Four of these per conveyor, 4,000 a year, clamp the spindle's end plates to the aluminium frame. Each lies in a slot along the frame's side: 8 mm mouth, lips 2.5 mm thick, and behind them a space 12.4 mm high and 9 mm deep. The slot is open at the frame's end.

Two M6 screws, 43 mm apart, come through the mouth and reach 6.5 mm past the inside of the lips. Measured from the screw nearer the spindle, the frame's end lies between 4 and 40 mm toward the spindle, depending on belt tension. The bar has 40 mm of room on that side, and 21 mm beyond the other screw. Once tightened, friction must hold 235 N along the slot. The fitter slackens the screws and slides the assembly whenever he tensions the belt.

Because the slot is open at its end, the bar can slide in and need not pass the 8 mm mouth. It can therefore nearly fill the slot: 12 mm high and 8 mm thick, a stock size of bright mild steel flat. It overlaps each lip by 2 mm.

The length is 88 mm, 27 mm past one screw and 18 mm past the other. With the frame's end only 4 mm from the first screw, about 65 mm still lies behind the lips. At an assumed 5 kN per screw, the pressure there is 10,000 / (2 × 2 × 65) = 38 MPa, which the aluminium stands. With friction of 0.15 the two screws hold 1,500 N, against 235 N needed.

Both M6 threads go right through, so the screws get their full 6.5 mm. The bar is sawn, drilled, tapped and blackened.

CAD program (CadQuery, mm):

```python
"""Slide bar. x runs from the spindle's axis into the frame, so the screw nearer the spindle is at x = 75; z = 0 is the face against the lips."""

import cadquery as cq

SLIDE_SECTION = (12, 8)  # height, thickness
HEAD_HOLES = [75, 118]
SLIDE_BAR = (48, 136)

height, t = SLIDE_SECTION

result = (
    cq.Workplane("XY", origin=(sum(SLIDE_BAR) / 2, 0, 0))
    .rect(SLIDE_BAR[1] - SLIDE_BAR[0], height)
    .extrude(-t)
    .cut(
        cq.Workplane("XY")
        .pushPoints([(x, 0) for x in HEAD_HOLES])
        .circle(3)
        .extrude(-t)
    )
)
```
